Four of these pins go into each delivery robot, so 400 are needed a year. A pin crosses a fork 46 mm wide, through 8 mm holes in its two cheeks. In one position, between cheeks 6.8 mm thick, a suspension arm swings on it by 12° in all, on two bushes of 8.04 mm bore whose middles lie 11 mm either side of the fork's middle. In the other, between cheeks 14.8 mm thick, a damper eye 16 mm wide sits at the middle. At the arm, the worst bump together with peak thrust puts about 700 N on one cheek. There is no steady load along the pin, but it must not wander out, and a technician must be able to remove it with hand tools. Floor dust and damp reach it.

The load passes from a bush to a cheek whose middle is 8.6 mm further out, so the pin bends under 700 N × 8.6 mm = 6.0 N m. At 7.97 mm diameter the section modulus is 49.7 mm³ and the stress about 121 MPa, which C45 steel carries easily.

The pin is turned, then ground, because the bushes run on it; 7.97 mm slips into both the 8 mm cheeks and the bushes. Blackening gives light protection from damp.

With no axial load, a snap-on clip at each end is enough, and both come off with a screwdriver. The pin is 53 mm long, 3.5 mm past each cheek. Each groove starts 0.1 mm outside the cheek, is 0.95 mm wide for a 0.9 mm clip, and is cut to 7 mm diameter. The 0.5 mm end chamfers lead it through the bushes. One length serves both positions.

The part in CadQuery (millimetres):

```python
"""Pivot pin."""

import cadquery as cq

SIDES = (1, -1)
PIN_D = 8
FORK_W = 46
PIN_END, CLIP_GROOVE, CLIP_T = 3.5, 7, 0.9
LEAD_IN = 0.5
PIN_R, CLIP_PLAY = PIN_D / 2 - 0.015, 0.1
width = FORK_W

pin = (
    cq.Workplane("XY")
    .cylinder(width + 2 * PIN_END, PIN_R)
    .edges("%CIRCLE")
    .chamfer(LEAD_IN)
)
for side in SIDES:  # grooves to DIN 6799
    groove = (
        cq.Workplane("XY")
        .workplane(offset=side * (width / 2 + CLIP_PLAY))
        .circle(PIN_D)
        .circle(CLIP_GROOVE / 2)
        .extrude(side * (CLIP_T + 0.05))
    )
    pin = pin.cut(groove)

result = pin
```
